The rear of a mower's cutter deck hangs on two of these cranks, 600 a year. Taking the pivot axis as datum, the deck's 10 mm hanger bolt lies 184 mm behind and 46 mm below it, and a 10 mm pin from the linkage lies 5 mm behind and 77 mm above. The pivot itself is a 10 mm bolt that clamps the crank against a 16 mm sleeve. Around the upper pin, a 20 mm tube joins the crank to a second lever beyond the frame rail. The crank swings through 40 degrees. It normally carries a quarter of an 85 kg deck, but 1,340 N upward if the deck runs aground; on a 40 degree bank the deck also pulls sideways with about 130 N at the hanger.

All three joints lie in one plane, so the crank is a flat S235 plate, laser cut with its holes.

Aground, the arm brings 1,340 N × 190 mm = 255 N m to the pivot. There the plate is 40 mm deep with a 10.3 mm hole, a modulus of about 2,100 mm³ at 8 mm thickness: 121 MPa. The side pull adds 130 × 190 / (29.7 × 8² / 6) = 78 MPa on a bank. In 6 mm plate the two would be 161 and 139 MPa, 300 together and above the yield of S235, so 8 mm is right.

The arm tapers from a 20 mm radius at the pivot to 16 mm at the hanger, following the bending moment. A 15 mm fillet fills the inner corner between arm and lever, where a sharp notch would start a crack. The 16 mm radius at the upper pin leaves a ledge round the 20 mm tube for its weld.

The model, in build123d:

```python
"""Rear crank."""

import math
from build123d import *

PLATE = 6
THICK = 8
PIN_HOLE = {10: 10.3, 12: 12.3}  # holes for pins and pivot bolts
ARM_L, ARM_DROOP = 190, 14
ARM_END = (-ARM_L * math.cos(math.radians(ARM_DROOP)), -ARM_L * math.sin(math.radians(ARM_DROOP)))
TIE_PIN, ROD_AT, ROD_D = (-5, 77), (10, 104), 20  # from the pivot


def polar(r, angle):
    return r * math.cos(math.radians(angle)), r * math.sin(math.radians(angle))


def tangents(circles):
    """For circles (x, y, r) in anticlockwise order: the outward direction, in degrees, of the tangent from each to the next."""
    return [math.degrees(math.atan2(b[1] - a[1], b[0] - a[0]) - math.acos((a[2] - b[2]) / math.dist(a[:2], b[:2]))) for a, b in zip(circles, circles[1:] + circles[:1])]


def wrap(*circles):
    """The face inside a band drawn taut round the circles."""
    ways = tangents(list(circles))
    rim = lambda c, way: Vector(c[:2]) + Vector(polar(c[2], way))
    with BuildSketch(mode=Mode.PRIVATE) as sketch:
        with BuildLine():
            for k, c in enumerate(circles):
                ThreePointArc(rim(c, ways[k - 1]), rim(c, ways[k - 1] + (ways[k] - ways[k - 1]) % 360 / 2), rim(c, ways[k]))
                Line(rim(c, ways[k]), rim(circles[(k + 1) % len(circles)], ways[k]))
        make_face()
    return sketch.sketch


arm = True
rod = False

with BuildPart() as plate:
    with BuildSketch() as outline:
        add(wrap((0, 0, 20), (*ROD_AT, 16), (*TIE_PIN, 15)) if rod else wrap((0, 0, 20), (*TIE_PIN, 16)))
        if arm:
            add(wrap((0, 0, 20), (*ARM_END, 16)))
            fillet(outline.vertices().sort_by_distance((-21, 15))[0], 15)
        with Locations((0, 0), TIE_PIN, *[ARM_END] * arm):
            Circle(PIN_HOLE[10] / 2, mode=Mode.SUBTRACT)
        if rod:
            with Locations(ROD_AT):
                Circle(ROD_D / 2 + 0.1, mode=Mode.SUBTRACT)
    extrude(amount=(THICK if arm else PLATE) / 2, both=True)

result = plate.part
```
